A sliding writing board, 552 wide, needs a support at the front of a desk's case, between two partitions 554 apart. When a writer leans on the drawn-out board, its underside presses on the front edge of this rail with up to 340 N.

Measure heights from the case's underside and depths from its front. The board slides at 90. A drawer front below reaches up to 74. Each partition has a groove 12.2 high and 8 deep, centred at 84, running front to rear; a stile 18 deep covers its front end. The board's stops and the drawer's catch must strike a face at depth 124. A guide for the drawer starts there too, on the centre line, and is held by an 8 mm dowel at height 82.5, 12 deep.

The front edge is in view, flush with the stiles. Indoor use; 100 a year.

Between the drawer at 74 and the board at 90 there is 16 mm. I take 15 and leave 1 for the drawer. The depth is 124, from the case's front to the face that the stops strike, and this width also makes up for the thin section: with all 340 N at mid-span, 340 × 554/4 over 124 × 15²/6 gives 10 MPa. Mahogany breaks at about 78, and its grain runs along the span.

The tenons are 12 thick and flush with the upper face, because the groove's top lies at the board's level. That leaves one 3 mm shoulder below. They are 7.5 long in an 8 mm groove, so they don't bottom before the rail's shoulders close.

In front, the rail reaches between the stiles without tenons. The step is 23 back, 18 for the stile and 5 for the radius that the router's cutter leaves. A hole 8.1 wide and 12.5 deep in the rear edge takes the guide's dowel.

CAD program (CadQuery, mm):

```python
"""Centre rail. It lies with its upper face down, at z = 0; its rear edge is at y = 0 and its front edge at y = -124."""

import cadquery as cq

BAY_X = 277
STILE_D = 18
RAIL_T = 15
PLAY = 0.5
RAIL_D, GROOVE, TENON_T, TENON_R = 124, 8, 12, 5
TENON_L = GROOVE - PLAY
DOWEL_D = 8
DOWEL_IN = 12
DOWEL_HOLE = DOWEL_D + 0.1
SHORT_HOLE = DOWEL_IN + 0.5


def make_rail(length, t):
    """A bare-faced tenon at each end; a front rail reaches forward between the stiles."""
    tenon_d = RAIL_D - STILE_D - TENON_R
    inner_corners = cq.selectors.BoxSelector(
        (-length / 2 - 1, -tenon_d - 1, 0), (length / 2 + 1, -tenon_d + 1, t)
    )
    return (
        cq.Workplane("XY")
        .moveTo(0, -tenon_d / 2)
        .rect(length + 2 * TENON_L, tenon_d)
        .extrude(t)
        .moveTo(0, -RAIL_D / 2)
        .rect(length, RAIL_D)
        .extrude(t)
        .edges("|Z")
        .edges(inner_corners)
        .fillet(TENON_R)
        .faces(">Z")
        .workplane(origin=(0, 0, t))
        .pushPoints([(s * (length / 2 + TENON_L), 0) for s in (-1, 1)])
        .rect(2 * TENON_L, 2 * RAIL_D)
        .cutBlind(-(t - TENON_T))
    )


rail_socket = (
    cq.Workplane("XZ", origin=(0, 0, RAIL_T / 2))
    .circle(DOWEL_HOLE / 2)
    .extrude(SHORT_HOLE)
)

result = make_rail(2 * BAY_X, RAIL_T).cut(rail_socket)
```
